A belt drive lies on the outer left face of a robot's forearm and needs a closed cover. Datum: the wrist's swing axis and that machined face; s back along the forearm, t up, h outward (mm).

- Pulleys: ⌀24 at s 0 and ⌀28 at s 120, with their belt, up to h 14.5; their shafts end at h 15.
- A motor plate round s 120, 60 high and 93 long, with screw heads up to h 9; it slides 2 either way.
- Seat outline: radius 40.5 round the axis, 74 high at s 145, ending in radius 28 round s 216.
- Five M4 threads at (s, t): (55, ±31), (175, ±26), (236, 0).
- A foam gasket, 1 thick and 4 wide, lies on the seat and must be pressed evenly.
- Gas hoses swing past and must not catch. Spatter falls on it.
- 300 a year.

Hoses brush over this cover, so it must have no steps or standing screw heads. It rises from a low brim to a slim ridge above the belt, and its screws sit in counterbores. That smooth shape is easily sand-cast, and A356 is light and bears the spatter.

Above the gasket the cover is 19.6 mm high outside and 15.7 inside. With the gasket pressed to half, the shafts' ends reach 14.5 mm above that joint, so 1.2 mm stays free over them. The wall is about 4 mm.

Five bosses inside carry the M4 screws, with 4 mm of metal under each head but the rear one. They stand close to the edge, out of the motor plate's travel, so the belt can be tensioned without conflict.

The rear screw, at s 236, sits 1.5 mm deeper than the others. At their depth its head would end 8 mm above the joint, but the sloping brim at the counterbore's outer edge is only about 7.3 mm high, so some 0.7 mm would stand out where a hose can catch. In its deeper counterbore the head ends at 6.5 mm, some 0.8 mm below that edge, with 2.5 mm of metal under it.

The joint face is milled flat, which lets the thin foam seal all round.

The model, in FreeCAD:

```python
"""Left belt cover, drawn in the forearm's frame: s = -x, t = z, h = y - 46. The joint face is at y = 47, on the gasket's free thickness."""

import math
import FreeCAD as App
import Part
from FreeCAD import Vector

Y = Vector(0, 1, 0)
GASKET = 1
CLEARANCE = 4.5  # M4
COUNTERBORE = 8


def polar(radius, degrees, u=0, v=0):
    return u + radius * math.cos(math.radians(degrees)), v + radius * math.sin(math.radians(degrees))


def corner_arcs(outline):
    """Start, middle and end of each corner arc; straight tangents join them."""
    pairs = zip(outline, outline[1:] + outline[:1])
    normals = [math.degrees(math.atan2(b[1] - a[1], b[0] - a[0]) - math.acos((a[2] - b[2]) / math.dist(a[:2], b[:2]))) for a, b in pairs]
    arcs = []
    for k, (u, v, r) in enumerate(outline):
        sweep = (normals[k] - normals[k - 1]) % 360
        arcs.append([polar(r, normals[k - 1] + sweep * f, u, v) for f in (0, 0.5, 1)])
    return arcs


def contour(outline, level):
    """An outline is a list of its corner arcs (centre x, centre z, radius), anticlockwise."""
    arcs = [[Vector(u, level, v) for u, v in arc] for arc in corner_arcs(outline)]
    edges = []
    for k, arc in enumerate(arcs):
        edges.append(Part.makeLine(arcs[k - 1][2], arc[0]))
        edges.append(Part.Arc(*arc).toShape())
    return Part.Wire(edges)


FORK_LEFT = 46
BELT_COVER = ([(0, 0, 40.5), (-145, 7, 30), (-216, 0, 28), (-145, -7, 30)], [(0, 0, 13), (-125, 3, 9), (-176, 0, 8), (-125, -3, 9)])
BELT_COVER_STOCK = 2
BELT_COVER_SKIN = [(-0.02, -BELT_COVER_STOCK), (0.002, 2), (0.04, 6), (0.14, 9.2), (0.29, 10.8), (0.44, 12.4), (0.57, 14.9), (0.69, 17.6), (0.84, 19.1), (1, 19.6)]
BELT_COVER_ROOM = [(0.15, -BELT_COVER_STOCK), (0.16, 1.4), (0.19, 4.6), (0.29, 6.6), (0.42, 7.9), (0.56, 9.6), (0.67, 11.9), (0.77, 14.2), (0.88, 15.3), (1, 15.7)]
BELT_COVER_HOLES = [(-55, 31), (-175, 26), (-236, 0), (-175, -26), (-55, -31)]  # their bosses clear the motor plates' whole travel
REAR_SINK = 1.5  # the rear screw sits this much deeper than the others, as the brim is low there
GRIP = 5
SINK = 10


def belt_cover_face(above=0):
    return FORK_LEFT + GASKET + above


def belt_cover_cuts():
    low = belt_cover_face(-BELT_COVER_STOCK - 1)
    cuts = [Part.makeBox(303, belt_cover_face() - low, 102, Vector(-260, low, -56))]  # joint face
    for k, (x, z) in enumerate(BELT_COVER_HOLES):
        deeper = REAR_SINK if k == 2 else 0
        grip = GRIP - deeper
        cuts.append(Part.makeCylinder(COUNTERBORE / 2, SINK + deeper, Vector(x, FORK_LEFT + grip, z), Y))
        cuts.append(Part.makeCylinder(CLEARANCE / 2, grip, Vector(x, FORK_LEFT, z), Y))
    return cuts


def belt_cover_loft(sections):
    wires = []
    for share, height in sections:
        outline = [[a + (b - a) * share for a, b in zip(*corners)] for corners in zip(*BELT_COVER)]
        wires.append(contour(outline, belt_cover_face(height)))
    return Part.makeLoft(wires, True, False, False, 8)


def belt_cover_room():
    low, high = belt_cover_face(-BELT_COVER_STOCK - 1), belt_cover_face(16)
    end_radius = 6.8 - math.tan(math.radians(2)) * (high - low)
    bosses = []
    for x, z in BELT_COVER_HOLES:
        base = Vector(x, low, z)
        boss = Part.makeCone(end_radius, 6.8, high - low, base, Y)
        # the seam is turned outwards, into the wall
        bosses.append(boss.rotated(base, Y, math.degrees(math.atan2(-z, -1))))
    return belt_cover_loft(BELT_COVER_ROOM).cut(bosses)


cover = belt_cover_loft(BELT_COVER_SKIN)
cover = cover.cut(belt_cover_room())
cover = cover.cut(belt_cover_cuts())

result = cover
Part.show(result)
```
